Please design the seal between a robot arm's pedestal and its foot plate. The pedestal's underside is a flat rim 11 mm wide. Its outline is a square with bulging sides, 254 mm across, with side radius 340.4 and corner radius 72.0. The foot plate has the same outline drawn in by 4 mm. Its raised middle, drawn in by 9.5 mm, touches the pedestal and leaves a step 1.2 mm high all round, open to the outside. All screws pass through the raised middle and have seals of their own. Nothing moves. The joint must keep out frying oil and low-pressure water jets in a kitchen, and the plate comes off for service. We need 100 a year.

The step fixes the squeezed height at 1.2 mm, so the free choices are sheet, width and outline. NBR stands frying oil. A 1.5 mm sheet is squeezed by 0.3 mm, or 20%, and the metal faces stop it there however hard the screws are pulled.

The ring follows the foot plate's edge, 246 mm across, and is 5 mm wide, which leaves 0.5 mm to the raised middle. Squeezed rubber keeps its volume, so the strip wants to grow to 5 × 1.5 / 1.2 = 6.25 mm. It fills that 0.5 mm and bulges outward by up to 0.75, still under the pedestal's 4 mm overhang.

It is one closed ring without joints, since a butt joint would be the first place to leak, and without holes, since every screw lies inside it. Laser cutting needs no die at 100 a year.

CAD program (OpenSCAD, mm):

```openscad
// Foot gasket.

$fn = 360;

SIDE_ARC = 2.68;  // the bulged square of pedestal and limbs: its radii over its half width
CORNER_ARC = 0.567;
BASE_HALF = 127;
FOOT_HALF = 123;
GASKET_T = 1.5;
GASKET_W = 5;

FOOT_GASKET_INSET = BASE_HALF - FOOT_HALF;

// Points of an arc from angle a0 up to, but without, angle a1.
function arc(r, centre, a0, a1) =
    let (n = ceil((a1 - a0) / 360 * $fn))
    [for (i = [0 : n - 1])
        let (a = a0 + (a1 - a0) * i / n)
        centre + r * [cos(a), sin(a)]];

// A square with arcs for sides and corners, drawn in by inset.
module bulged(half, inset = 0) {
    side = SIDE_ARC * half;
    corner = CORNER_ARC * half;
    back = side - half;
    centre = (sqrt(2 * pow(side - corner, 2) - pow(back, 2)) - back) / 2;
    meet = asin(centre / (side - corner));  // angle at which side and corner arcs meet

    quarter = concat(
        arc(side - inset, [-back, 0], -meet, meet),
        arc(corner - inset, [centre, centre], meet, 90 - meet)
    );
    polygon([
        for (k = [0 : 3], p = quarter)
            [p.x * cos(90 * k) - p.y * sin(90 * k),
             p.x * sin(90 * k) + p.y * cos(90 * k)]
    ]);
}

linear_extrude(height = GASKET_T)
    difference() {
        bulged(BASE_HALF, FOOT_GASKET_INSET);
        bulged(BASE_HALF, FOOT_GASKET_INSET + GASKET_W);
    }
```
